- A pale five-armed star that decorates the dark cap of a mower's drive wheel, and covers five openings left in the cap by its mould.
- It lies on the cap's flat outer face, which is 2.2 mm thick. The cap is of ASA, and has 15 mm free behind it at the holes. Positions are from the wheel axis, with one arm at 0°.
- Holes in the cap: five of 3 mm, at radius 96, at 0° + 72° steps.
- Openings to hide: radius 59.8 to 62.8, each 14 mm wide, at 36° + 72° steps.
- Leave visible the recessed fields along the arms (radius 50 to 89, up to 27 mm wide) and those between the arms, which begin at radius 72.
- Stay within radius 106.
- It must never come off: hedges and walls brush past it, and it sees sun and hosing. No paint is available.

Since the colour can't be painted on, the star is a separate moulding in pale ASA, which holds its colour outdoors.

It is an open frame, 2.2 mm thick. Along the arms the band is only about 7 to 9 mm wide, so the recessed fields show through. Between the arms it widens to run from about radius 47 to 68. That covers the openings with several millimetres to spare and still stops short of the outer fields.

Five pegs of 2.75 mm drop into the 3 mm holes and stand 2 mm out behind the cap's wall, where they are welded, each end melting into a head. They sit in the middle of the 8 mm band at the arm tips, so the tips, which a twig would catch first, are held directly. The peg ends have a 0.4 mm chamfer to find their holes. The outer edges are bevelled by 0.6 mm, so that what brushes past meets no sharp corner.

The pegs need those 2 mm to hold the star for good. If only the 0.4 mm of the chamfer stood out, each end would have 1.8 mm³ to melt, and the gap round the peg in its hole alone takes 2.5 mm³, so no head would form. At 2 mm each end has 11.3 mm³. The 8.8 mm³ left after filling the gap form a domed head 4.5 mm across and 1 mm high, which takes 8.5 mm³ and can't pass the 3 mm hole.

The model, in build123d:

```python
"""Wheel trim."""

import math
from build123d import *

PANEL = 2.2
DRAFT = 1
GLUE_GAP = 0.25
STAR_ARMS = 5
STAR_OUTER, STAR_INNER = ((66, 25, 4), (100, 20, 13)), ((46, 17, 2), (92, 14, 8))  # one arm's corners
TRIM_PEG_R, TRIM_PEG_D = 96, 3


def lean(height, draft=DRAFT):
    return abs(height) * math.tan(math.radians(draft))


def ring_of(radius, count, start=0):
    return [(radius * math.cos(a), radius * math.sin(a)) for a in (math.radians(start + 360 * k / count) for k in range(count))]


def outline(corners, inset=0.0, z=0.0):
    """A flat face with the corners (x, y, radius), moved in by inset."""
    points = [Vector(x, y, z) for x, y, _ in corners]
    hand = math.copysign(1, sum(a.cross(b).Z for a, b in zip(points, points[1:] + points[:1])))
    bends = []
    for k, (point, (_, _, radius)) in enumerate(zip(points, corners)):
        come, go = (point - points[k - 1]).normalized(), (points[(k + 1) % len(points)] - point).normalized()
        n1, n2 = (Vector(-way.Y, way.X) * hand for way in (come, go))
        mitre, convex = (n1 + n2) / (1 + n1.dot(n2)), math.copysign(1, come.cross(go).Z * hand)
        radius = max(radius - convex * inset, 0.5) * convex if radius else 0
        centre = point + mitre * (inset + radius)
        bends.append([centre - n * radius for n in (n1, mitre.normalized(), n2)])
    edges = []
    for before, bend in zip(bends[-1:] + bends, bends):
        edges.append(Edge.make_line(before[2], bend[0]))
        if (bend[2] - bend[0]).length > 1e-6:
            edges.append(Edge.make_three_point_arc(*bend))
    return Face(Wire(edges))


def drafted(corners, *levels):
    """A solid with that outline through the levels (z, inset)."""
    return Solid.make_loft([outline(corners, inset, z).outer_wire() for z, inset in levels], ruled=True)


def posts(points, d, start, end, draft=DRAFT, mode=Mode.ADD):
    """Round posts that are d across at start and widen by the draft toward end; a point with a third number starts that much higher."""
    solids = []
    for x, y, *rise in points:
        foot = Plane((x, y, start + sum(rise)), z_dir=(0, 0, end - start))
        solids.append(Solid.make_cone(d / 2, d / 2 + lean(end - start, draft), abs(end - start), foot) if draft else Solid.make_cylinder(d / 2, abs(end - start), foot))
    add(solids, mode=mode)


def star(arm):
    """The corners of a star from those of one side of an arm."""
    corners = [*((a, -b, r) for a, b, r in arm), *reversed(arm)]
    return [(*tuple(Vector(a, b).rotate(Axis.Z, 360 * k / STAR_ARMS))[:2], r) for k in range(STAR_ARMS) for a, b, r in corners]


with BuildPart() as trim:
    add(drafted(star(STAR_OUTER), (0, 0), (PANEL - 0.6, 0), (PANEL, 0.6)))
    add(drafted(star(STAR_INNER), (0, 0), (PANEL - 0.6, -0.1), (PANEL, -0.7)), mode=Mode.SUBTRACT)
    posts(ring_of(TRIM_PEG_R, STAR_ARMS), TRIM_PEG_D - GLUE_GAP, -PANEL - 2, 1, 0)  # what stands out behind the cap melts into heads
    chamfer(trim.edges().group_by(Axis.Z)[0], 0.4)

result = trim.part
```
